Nine flat motor coils on a thin circuit board have to become one rigid, insulated blade that runs between two rows of magnets. Lengths count from the blade's middle, heights from the track's foot. The magnet faces stand 5 mm either side of the centre plane, above a floor at 15 mm. The blade hangs from a bar whose channel opens downward at 79 mm: 294 long, 12 wide, 11 deep, corner radius 3.5. Two 3 mm pins cross the channel at -115 and +25, 84 high. Board and coils are 290 long, 7.3 thick and centred, from 17 to 79 high; a solder tab rises to 89.5 between +40 and +140, and cable cores reach it along the channel from the positive end as far as +64. The motor pushes lengthwise with up to 368 N, at 160 V, in a clean room at 20 °C. We need 80 a year.

The coils must be enclosed without voids, so epoxy is poured round them under vacuum in a shut mould.

- **Blade:** 292 x 8.5 mm. That puts 0.6 mm of epoxy over each face of the 7.3 mm core and leaves 0.75 mm to the magnets. Its lower edge at 16.5 clears the floor by 1.5.
- **Root:** 293 x 11.7 x 10.9 mm, in the same pour. It leaves a bond line of 0.15 mm a side and 0.5 at the ends, so a jig can set the blade true while the glue cures. A 1 mm chamfer leads it in.
- **Solder room:** from +64 on, the root is cut down to 2 mm high, which bares the tab for the cable.
- **Strength:** the remaining 210 mm of root has about 2 x 210 x 9.9 = 4,160 mm² of side bond below the chamfer, so 368 N gives 0.09 MPa.
- **Pin holes:** 3.4 mm, drilled in a jig. The pins are bonded in as a back-up, and the play keeps them from pulling the blade off line.

The part in build123d (millimetres):

```python
"""Coil potting."""

from collections import namedtuple
from build123d import *

RIGHT = (1, 0, 0)
FRONT = (0, -1, 0)
ON_TOP, BELOW = (Align.CENTER, Align.CENTER, Align.MIN), (Align.CENTER, Align.CENTER, Align.MAX)


def pm(*sizes):
    """The sizes to both sides of the middle."""
    return sorted({side * size for size in sizes for side in (-1, 1)})


def facing(way, points):
    """A place at each point, with its z axis pointing that way."""
    return [Location(Plane(origin=point, z_dir=way)) for point in points]


def within(hosts, places):
    """The places, repeated on each host."""
    return [host * place for host in hosts for place in places]


POCKET_R = 8.5
GLUE = 0.1
POLE = 24
TRACK_H = 78
MAGNET_Z = 48
COILS, COIL_PITCH = 9, POLE * 4 / 3  # three phases over four poles
COIL_W, COIL_H, COIL_T, COIL_SIDE = 31, 60, 6.5, 11
COIL_X = [(k - (COILS - 1) / 2) * COIL_PITCH for k in range(COILS)]
HALL_X, THERMISTOR_X, EYE_ROOM = COIL_X[-3:], COIL_X[COILS // 2], (6, 22, 1.6)  # the sensors sit in the coils' eyes
COIL_BOARD_L, COIL_BOARD_H, COIL_BOARD_T, COIL_TAB_H = 290, 62, 0.8, 10.5
BLADE_L, BLADE_T, BLADE_Z = 292, 8.5, 16.5
CHANNEL_L, CHANNEL_W, CHANNEL_H, CHANNEL_R = BLADE_L + 2, 12, 11, 3.5  # in the coil bar
ROOT_PLAY, ROOT_END_PLAY, ROOT_LEAD_IN = 0.15, 0.5, 1  # the bond line beside the blade's root, and at its ends
ROOT_L, ROOT_W, ROOT_H = CHANNEL_L - 2 * ROOT_END_PLAY, CHANNEL_W - 2 * ROOT_PLAY, CHANNEL_H - GLUE
ROOM_FROM, ROOM_FLOOR = 64, 2  # the root is cut down where the cable is soldered on
ROOT_PIN_X = (-115, 25)
ROOT_PIN_Z = 5
ROOT_PIN_D = 3
TAB_FROM, TAB_TO = 40, 140
BAR_W = 18
BAR_Z = TRACK_H + 1
COIL_BOARD = Location(Plane((0, (COIL_T + COIL_BOARD_T) / 2, MAGNET_Z), RIGHT, FRONT))
COIL_PLACES = within([COIL_BOARD], [Pos(x, 0, COIL_BOARD_T) for x in COIL_X])
ROOT_PINS = facing(FRONT, [(x, -BAR_W / 2, ROOT_PIN_Z) for x in ROOT_PIN_X])
Thread = namedtuple("Thread", "pitch clear bore head key")
METRIC = {3: Thread(0.5, 3.4, 6.5, 5.5, 2.5), 4: Thread(0.7, 4.5, 8, 7, 3), 5: Thread(0.8, 5.5, 10, 8.5, 4),
          6: Thread(1, 6.6, 11, 10, 5), 8: Thread(1.25, 9, 15, 13, 6), 10: Thread(1.5, 11, 18, 16, 8)}


def drill(mouths, d, depth):
    with Locations(*mouths):
        Cylinder(d / 2, depth, align=BELOW, mode=Mode.SUBTRACT)


def cells(plane, columns, rows, r=POCKET_R):
    """A sketch of pockets, one for each span of columns in each span of rows."""
    with BuildSketch(plane) as sketch:
        for x0, x1 in columns:
            for y0, y1 in rows:
                with Locations(((x0 + x1) / 2, (y0 + y1) / 2)):
                    RectangleRounded(abs(x1 - x0), abs(y1 - y0), r)
    return sketch.sketch


def make_coil():
    with BuildPart() as coil:
        with BuildSketch():
            RectangleRounded(COIL_W, COIL_H, COIL_SIDE + 2)
            RectangleRounded(COIL_W - 2 * COIL_SIDE, COIL_H - 2 * COIL_SIDE, 2, mode=Mode.SUBTRACT)
        extrude(amount=COIL_T)
    return coil.part


def make_coil_board():  # carries the coils, links them in star, and holds three Hall sensors and a thermistor
    with BuildPart() as board:
        with BuildSketch() as outline:
            Rectangle(COIL_BOARD_L, COIL_BOARD_H)
            with Locations((TAB_FROM, COIL_BOARD_H / 2)):
                Rectangle(TAB_TO - TAB_FROM, COIL_TAB_H, align=(Align.MIN, Align.MIN))
            fillet(outline.vertices(), 1)
        extrude(amount=COIL_BOARD_T)
    return board.part


def blade_core():
    """The coil board with its coils and sensors, as it lies in the mould."""
    board, coil = make_coil_board(), make_coil()
    with BuildPart() as core:
        with Locations(COIL_BOARD):
            add(board)
            with Locations(*[(x, 0, COIL_BOARD_T) for x in (THERMISTOR_X, *HALL_X)]):
                Box(*EYE_ROOM, align=ON_TOP)
        with Locations(*COIL_PLACES):
            add(coil)
    return core.part


core = blade_core()
with BuildPart() as blade:
    with Locations((0, 0, BLADE_Z)):
        Box(BLADE_L, BLADE_T, BAR_Z - BLADE_Z, align=ON_TOP)
    extrude(cells(Plane.XY.offset(BAR_Z), [pm(ROOT_L / 2)], [pm(ROOT_W / 2)], CHANNEL_R), ROOT_H)
    chamfer(blade.edges().group_by(Axis.Z)[-1], ROOT_LEAD_IN)
    drill(within([Pos(0, 0, BAR_Z)], ROOT_PINS), METRIC[ROOT_PIN_D].clear, BAR_W)
    with Locations((ROOM_FROM, 0, BAR_Z + ROOM_FLOOR)):
        Box(BLADE_L, ROOT_W, ROOT_H, align=(Align.MIN, Align.CENTER, Align.MIN), mode=Mode.SUBTRACT)
    add(core, mode=Mode.SUBTRACT)

result = blade.part
```
